- Top plate of a folding propeller: it keeps both blade roots flat on their hub and steadies the pivots' upper ends.
- Datum: shaft axis, on top of the hub's central block, 25 x 20 mm.
- Pivot posts of 5.95 mm, tapped M3, stand 1.5 mm above that level at x = ±22.
- The blade roots lie beside the block, under 16 mm washers round the posts; these are 0.5 mm thick, and their tops are level with the block's.
- Two M3 screws at x = ±6 pass through plate and block into the motor.
- The screw at each post is set to about 120 N, so that a blade holds its own weight yet swings out when the rotor starts. Wear must be taken up by turning that screw.
- Each blade pulls outward with 760 N at full speed; the post's tip passes on a share.
- Annual quantity: 600.

The screw must press on the root and not on the post, and that sets the thickness. At 2 mm the plate stands 0.5 mm above the posts' tips, so a screw with a wide washer draws the plate down and never bottoms on the post.

The plate also has to give a little. From the block's edge to the pivot it overhangs 9.5 mm; at 16 mm wide, 120 N bends it by about 0.05 mm. That much wear can be taken up by turning the screw, but the bend then uses up 120 N of its pull: it must be set to about 240 N to press the root as before.

The post holes are reamed to 6 mm in a jig, since they steady the posts against the blades' pull. The 3.2 mm screw holes need only the laser.

The ends are round, 8 mm in radius, to cover the washers; the middle widens to 20 mm over the block. Flat 6061-T6 sheet, laser-cut and anodised, does all this without milling.

The part in FreeCAD (millimetres):

```python
"""Hub cap. The posts enter it and end short of its top, so each blade screw draws it down on a root, which has no lift: the washers' faces carry the root's moment, and the bush only its pull.
The screw is set to some 120 N, at which a blade just holds its own weight and swings out as the rotor starts, and is locked by a nut under the hub."""

import FreeCAD as App
import Part
from FreeCAD import Vector

PROP_PCD = 12
HUB_L = 60
HUB_W = 20
HUB_CAP_T = 2
BLADE_PIVOT, HUB_BLOCK_L = 22, 25
EYE_BUSH = (6, 7, 4)                               # bore, outside and length
DOWN = Vector(0, 0, -1)


def rods(starts, d, length):
    """Cylinders, each from a point along a direction."""
    return [Part.makeCylinder(d / 2, length, at, along) for at, along in starts]


HUB_CAP_HOLES = [(Vector(s * BLADE_PIVOT, 0, HUB_CAP_T), DOWN) for s in (1, -1)]
PROP_SCREWS = [(Vector(s * PROP_PCD / 2, 0, HUB_CAP_T), DOWN) for s in (1, -1)]


def hub_outline():
    x, y = HUB_BLOCK_L / 2, HUB_W / 2
    r = HUB_L / 2 - BLADE_PIVOT
    right = Part.Arc(Vector(BLADE_PIVOT, -r, 0), Vector(HUB_L / 2, 0, 0), Vector(BLADE_PIVOT, r, 0))
    back = Part.makePolygon([Vector(BLADE_PIVOT, r, 0), Vector(x, y, 0), Vector(-x, y, 0), Vector(-BLADE_PIVOT, r, 0)])
    left = Part.Arc(Vector(-BLADE_PIVOT, r, 0), Vector(-HUB_L / 2, 0, 0), Vector(-BLADE_PIVOT, -r, 0))
    front = Part.makePolygon([Vector(-BLADE_PIVOT, -r, 0), Vector(-x, -y, 0), Vector(x, -y, 0), Vector(BLADE_PIVOT, -r, 0)])
    return Part.Face(Part.Wire([right.toShape(), *back.Edges, left.toShape(), *front.Edges]))


thickness = HUB_CAP_T
holes = rods(HUB_CAP_HOLES, EYE_BUSH[0], thickness + 1) + rods(PROP_SCREWS, 3.2, thickness + 1)

part = hub_outline().extrude(Vector(0, 0, thickness))
result = part.cut(holes)
Part.show(result)
```
